Background: a gear unit for robot joints is sold without a motor, and this piece joins the customer's servo motor to it. The unit's face is height 0; the motor's face lies at 17 mm.

Requirements:
- Unit: a centring rim 80.99 mm across stands 3 mm proud, with an O-ring outside it to be pressed flat, up to 86 mm across.
- Eight M5 threads in the unit on 96 mm from 22.5°; the M5 × 20 screws should reach 8.5 mm in.
- Between them, from 0°, sit the heads of eight frame screws, 8.5 mm across, which a key must reach.
- Motor: 60 mm pilot, four M5 screws on 75 mm from 45°, O-ring 63 × 2 between the faces.
- Parts up to 53 mm across turn inside.
- Loads: the motor's weight, and its torque of a few newton-metres.
- At most 0.3 kg and 120 mm across; 600 a year.

Mass picks the material: in aluminium the piece weighs about 0.21 kg, in steel it would be about 0.6 kg. I use 7075-T6.

The motor must run true to the gear, so the 81 mm recess and the 60 mm bore are made in one chucking. The recess is 3.3 mm deep, so the 3 mm rim never bottoms and the faces close on the O-ring.

The outside is 107 mm. Eight pockets, 10 mm wide and 5.5 mm deep, sink the M5 heads 0.5 mm below the motor face and leave 11.5 mm under them, so an M5 × 20 reaches in 8.5 mm. Eight notches of the same width run right through over the frame screws, for heads and key.

The motor threads are 10 mm deep, and their drill points stop about 1.1 mm above the recess, so they stay blind. A groove from 63 to 68.4 mm, 1.5 mm deep, squeezes the motor's O-ring by a quarter.

The part in FreeCAD (millimetres):

```python
"""Adapter. The pockets take the screws into the housing's tapped holes; the notches clear the frame screws."""

import FreeCAD as App
import Part
from FreeCAD import Vector
from math import cos, radians, sin, tan

EDGE = 0.3  # broken edges
LEAD = 0.5  # lead-in chamfers
TAP_DRILL = {3: 2.5, 5: 4.2, 6: 5.0, 8: 6.8}
CLEAR = {3: 3.4, 5: 5.5, 6: 6.6}
MOUTH = {3: 3.4, 5: 5.4, 6: 6.6, 8: 8.7}  # countersink at a thread's mouth
DRILL_POINT = 118
FLANGE_D = 107
FLANGE_PCD, FLANGE_HOLES = 96, 8
RING_D = 81  # the recess that centres the adapter on the unit's rim
ADAPTER_H = 17
MOTOR_PILOT_D, MOTOR_PCD, MOTOR_SCREWS = 60, 75, 4
MOTOR_THREAD, MOTOR_DRILLED = 10, 11.3  # depths
MOTOR_SEAL_ID, MOTOR_SEAL_OD, MOTOR_SEAL_H = 63, 68.4, 1.5  # groove of the 63 x 2 O-ring
ADAPTER_SEAT_H = 3.3  # takes the unit's pilot
NOTCH_W, POCKET_H = 10, 5.5


def polar(d, angle):
    return d / 2 * cos(radians(angle)), d / 2 * sin(radians(angle))


def spaced(count, start=0):
    return [start + 360 * k / count for k in range(count)]


def on_circle(d, angles):
    return [polar(d, angle) for angle in angles]


FRAME_HOLES = on_circle(FLANGE_PCD, spaced(FLANGE_HOLES, 180 / FLANGE_HOLES))  # in this part, for the screws into the unit's threads; the frame screws sit in the notches
MOTOR_HOLES = on_circle(MOTOR_PCD, spaced(MOTOR_SCREWS, 180 / MOTOR_SCREWS))


def half_section(corners):
    """A half section about Z from corners (diameter, z, break): a break is a chamfer."""
    points = []
    for k, (d, z, *size) in enumerate(corners):
        corner = Vector(d / 2, 0, z)
        if size:
            for near_d, near_z, *_ in (corners[k - 1], corners[(k + 1) % len(corners)]):
                along = (Vector(near_d / 2, 0, near_z) - corner).normalize()
                points.append(corner + along * size[0])
        else:
            points.append(corner)
    return Part.Face(Part.makePolygon(points + points[:1]))


def revolved(corners):
    return half_section(corners).revolve(Vector(0, 0, 0), Vector(0, 0, 1), 360)


def tapped_hole(m, thread, drilled):
    """What a blind tapped hole takes away under z = 0: mouth, thread, core hole and drill point."""
    core = TAP_DRILL[m]
    point = core / 2 / tan(radians(DRILL_POINT / 2))
    return revolved([(0, 0), (MOUTH[m], 0), (m, (m - MOUTH[m]) / 2), (m, -thread), (core, -thread), (core, -drilled), (0, -drilled - point)])


def notch(angle, depth):
    """What a round-ended notch takes away from the top face, open to the outside."""
    r, w = FLANGE_PCD / 2, NOTCH_W / 2
    z = ADAPTER_H
    end = Part.Arc(Vector(r, w, z), Vector(r - w, 0, z), Vector(r, -w, z)).toShape()
    sides = Part.makePolygon([Vector(r, -w, z), Vector(r + NOTCH_W, -w, z), Vector(r + NOTCH_W, w, z), Vector(r, w, z)])
    profile = Part.Face(Part.Wire([end] + sides.Edges))
    return profile.extrude(Vector(0, 0, -depth)).rotated(Vector(0, 0, 0), Vector(0, 0, 1), angle)


ADAPTER_SECTION = [
    (RING_D, 0, EDGE), (FLANGE_D, 0, EDGE), (FLANGE_D, ADAPTER_H, EDGE), (MOTOR_SEAL_OD, ADAPTER_H),
    (MOTOR_SEAL_OD, ADAPTER_H - MOTOR_SEAL_H), (MOTOR_SEAL_ID, ADAPTER_H - MOTOR_SEAL_H), (MOTOR_SEAL_ID, ADAPTER_H),
    (MOTOR_PILOT_D, ADAPTER_H, LEAD), (MOTOR_PILOT_D, ADAPTER_SEAT_H, EDGE), (RING_D, ADAPTER_SEAT_H)]

adapter = revolved(ADAPTER_SECTION)
for start, depth in ((0, ADAPTER_H), (180 / FLANGE_HOLES, POCKET_H)):
    for angle in spaced(FLANGE_HOLES, start):
        adapter = adapter.cut(notch(angle, depth))
for x, y in FRAME_HOLES:
    adapter = adapter.cut(Part.makeCylinder(CLEAR[5] / 2, ADAPTER_H + 2, Vector(x, y, -1)))
motor_hole = tapped_hole(5, MOTOR_THREAD, MOTOR_DRILLED)
for x, y in MOTOR_HOLES:
    adapter = adapter.cut(motor_hole.translated(Vector(x, y, ADAPTER_H)))

result = adapter
Part.show(result)
```
